Under a drone's hub hangs a plate that carries the camera deck below, a power board above, and the battery sockets that the crew unplugs after each flight. The datum is the hub's axis; the nose points to -y.

- Hub posts, above: M3 at x ±20, y ±22 mm.
- Deck posts, below: M3 at x ±35, y ±35 mm.
- Power board: 78 mm square, on 6 mm spacers, M3 at 21.6 mm from the axis on both x and y axes.
- Two sockets, each 15.5 mm wide and 16 mm long, bonded flat on top at x = -4 and 28 mm. Their mouths face the nose at y = -87 mm, clear of the deck, whose front edge is at y = -80 mm.
- Load: 1.8 kg on the deck posts, at up to 3 g; hand pull on the plugs.
- Quantity: 20 a year.

All the neighbours bolt or bond to one level, so a flat plate does the job: 1.5 mm 6061-T6, cut by laser, tumbled and anodised.

The body is 80 mm square, which leaves 5 mm from each deck post to the edge. At 3 g each post pulls 13 N, about 20 mm outside its hub post. Across that corner about 50 mm of sheet remains, so the stress is 13 x 20 / (50 x 1.5² / 6) = 14 MPa.

A tongue from x = -14 to 40 mm runs forward to y = -87 mm. It brings the sockets ahead of the deck, where fingers can reach the plugs. They are pulled along the sheet, so unplugging hardly bends it.

A 32 mm window in the middle and one of 30 x 24 mm in the tongue take out metal. The outline's corners are rounded to 3 mm.

The part in OpenSCAD (millimetres):

```openscad
// Hanger plate. The tongue carries the two battery sockets.

$fn = 96;
eps = 0.01;

PLATE = 1.5;  // aluminium sheet
M3_CLEAR = 3.4;
XT60_SOCKET = 16;
HUB_POSTS = [for (x = [-20, 20], y = [-22, 22]) [x, y]];
DECK_POSTS = [for (x = [-35, 35], y = [-35, 35]) [x, y]];
HANGER = 80;
HANGER_WINDOW = 32;
HANGER_TONGUE = [-14, 87];  // its left edge and its reach
TONGUE_WINDOW = [30, 24];
PDB_HOLES = [[21.6, 0], [0, 21.6], [-21.6, 0], [0, -21.6]];  // 30.5 mm board pattern
MAIN_PLUG_Y = XT60_SOCKET - HANGER_TONGUE[1];
PLATE_CORNER = 3;

half = HANGER / 2;
left = HANGER_TONGUE[0];
reach = HANGER_TONGUE[1];
r = PLATE_CORNER;

// A polygon with all its corners, inner and outer, rounded.
module outline(corners, radius) {
    offset(r = radius)
        offset(r = -2 * radius)
            offset(delta = radius)
                polygon(corners);
}

// Through holes.
module drill(places, diameter) {
    for (p = places)
        translate([p[0], p[1], -eps])
            cylinder(d = diameter, h = PLATE + 2 * eps);
}

difference() {
    linear_extrude(PLATE)
        outline([
            [-half, -half], [left, -half], [left, -reach],
            [half, -reach], [half, half], [-half, half]
        ], r);

    drill(concat(HUB_POSTS, DECK_POSTS, PDB_HOLES), M3_CLEAR);
    drill([[0, 0]], HANGER_WINDOW);

    translate([(left + half) / 2, (MAIN_PLUG_Y - half) / 2, -eps])
        linear_extrude(PLATE + 2 * eps)
            offset(r = 2 * r)
                square([TONGUE_WINDOW[0] - 4 * r, TONGUE_WINDOW[1] - 4 * r], center = true);
}
```
